This panel closes the back of an electrical box and stays put when the cover slides off forward. Datum: middle of the chassis' lower rear edge, x to the left seen from behind, z up. The chassis has M4 threads at x = 0 and ±200, z = 13; its side lips are 30 high. The cover's walls are 478 apart inside, its lid 154 up, lined with 2 mm foam to be squeezed by about a third. The lid has a gap 224 wide at x = -66, with a rim up to z = 163, to be closed too. The panel carries an M16 cord gland (220, 105), a 12 mm fuse holder (-12, 115), a rocker switch for a 12.9 × 19.2 opening (-12, 75) and an M4 earth point (-50, 95). Hands need a 150 × 90 opening at (103, 80), shut by a plate on eight M4 screws spread over 165 × 105. Wiped wet. 400 yearly, one each.

The panel bears small fittings and gets wet, so 1 mm stainless 304 will do, laser cut with all openings in one go, folded and polished.

The seal sets its outline. A gap of 1.4 mm squeezes 2 mm of foam by 30%, so the panel is 478 - 2.8 = 475.2 mm wide and 152.6 high. Both sides are folded forward by 14 mm, which gives the foam there a face and stiffens the panel; the top bears on the foam with its bare edge. These lips start at z = 32, above the chassis' lips. They run right up to the panel's top edge at z = 152.6. Lips that ended 2 mm lower would leave a nick 4 mm wide and 2 mm high in each top corner of the panel. The foam swells by only 0.6 mm there and would not fill it, so water could get in to the mains. A bend that ends at a free edge needs no nick. The lips' lower ends do need one, 4 mm wide and from z = 30 to 32, as the flat sheet runs on below them. What gets in there runs down through the chassis' open corners to the stand, clear of the mains.

A tab, 223.4 mm wide, rises to z = 162.5 and closes the lid's gap with 0.3 mm to spare at each side.

Sheet this thin holds no thread. The hand opening has eight 5.4 mm holes for clinch nuts round it, and the earth point is a 4 mm hole for a clinch stud. Nuts and stud must be of the hardened stainless kind made for stainless sheet, as ordinary ones are too soft to bite into 304.

The model, in CadQuery:

```python
"""Rear panel. It stays on the chassis with the mains fittings. The cover's edge seal presses on its top and lips, and its tab closes the rimmed gap in the lid.
The origin lies in the middle of the box, 223 mm in front of the brief's datum; y points to the rear."""

import cadquery as cq

SKIN = 1
CLEAR = {3: 3.4, 4: 4.5, 5: 5.5, 6: 6.6, 8: 9, 10: 11}
CLINCH_HOLE = 5.4
CLINCH_STUD_D = 4
BOX_W, BOX_D, BOX_H = 480, 450, 155
CHASSIS_LIP = 30
COVER_SCREW_H = 13
HATCH_W, HATCH_H, HATCH_LAP = 150, 90, 15
REAR_Y, REAR_SCREW_X = BOX_D / 2 - SKIN, 200
FOAM_GAP = 1.4
BOX_HATCH, GLAND_AT, FUSE_AT, MAIN_AT, REAR_EARTH = (103, 80), (220, 105), (-12, 115), (-12, 75), (-50, 95)  # on the rear panel
TORSO_X = -66
WAIST_W = 236
WELL_W = WAIST_W - 12
RIM_TAIL_H = 8

REAR_SCREWS = [(k * REAR_SCREW_X, COVER_SCREW_H) for k in (-1, 0, 1)]
BOX_HATCH_SCREWS = [(i * (HATCH_W + HATCH_LAP) / 2, j * (HATCH_H + HATCH_LAP) / 2) for i in (-1, 0, 1) for j in (-1, 0, 1) if i or j]
HATCH_R = 12

w, top, tab = BOX_W / 2 - SKIN - FOAM_GAP, BOX_H - SKIN - FOAM_GAP, WELL_W / 2 - 0.3
tab_top = BOX_H + RIM_TAIL_H - 0.5
rear = cq.Plane.named("XZ", (0, REAR_Y, 0))

lips = (
    cq.Workplane("XY", origin=(0, 0, CHASSIS_LIP + 2))
    .moveTo(w, REAR_Y - 14)
    .lineTo(w, REAR_Y - 2 * SKIN)
    .tangentArcPoint((-2 * SKIN, 2 * SKIN))
    .lineTo(-w + 2 * SKIN, REAR_Y)
    .tangentArcPoint((-2 * SKIN, -2 * SKIN))
    .lineTo(-w, REAR_Y - 14)
    .lineTo(-w + SKIN, REAR_Y - 14)
    .lineTo(-w + SKIN, REAR_Y - 2 * SKIN)
    .tangentArcPoint((SKIN, SKIN))
    .lineTo(w - 2 * SKIN, REAR_Y - SKIN)
    .tangentArcPoint((SKIN, -SKIN))
    .lineTo(w - SKIN, REAR_Y - 14)
    .close()
    .extrude(top - CHASSIS_LIP - 2)  # up to the top edge, so that the seal meets no nick there
)

hatch_opening = (
    cq.Workplane(rear)
    .center(*BOX_HATCH)
    .rect(HATCH_W, HATCH_H)
    .extrude(2)
    .edges("|Y")
    .fillet(HATCH_R)
)

panel = (
    cq.Workplane(rear)
    .polyline([
        (-w, 0), (w, 0), (w, CHASSIS_LIP), (w - 4, CHASSIS_LIP), (w - 4, top),
        (TORSO_X + tab, top), (TORSO_X + tab, tab_top), (TORSO_X - tab, tab_top), (TORSO_X - tab, top),
        (-w + 4, top), (-w + 4, CHASSIS_LIP), (-w, CHASSIS_LIP),
    ])
    .close()
    .extrude(SKIN)
    .union(lips)
    .cut(hatch_opening)
)

hatch_screws = [(BOX_HATCH[0] + i, BOX_HATCH[1] + j) for i, j in BOX_HATCH_SCREWS]
for points, size in (
    (REAR_SCREWS, CLEAR[4]),
    ([REAR_EARTH], CLINCH_STUD_D),
    (hatch_screws, CLINCH_HOLE),
    ([FUSE_AT], 12.3),  # fuse holder
    ([GLAND_AT], 16.3),  # M16 gland
):
    panel = panel.cut(cq.Workplane(rear).pushPoints(points).circle(size / 2).extrude(2))

rocker_opening = cq.Workplane(rear).center(*MAIN_AT).rect(2 * 6.45, 2 * 9.6).extrude(2)

result = panel.cut(rocker_opening)
```
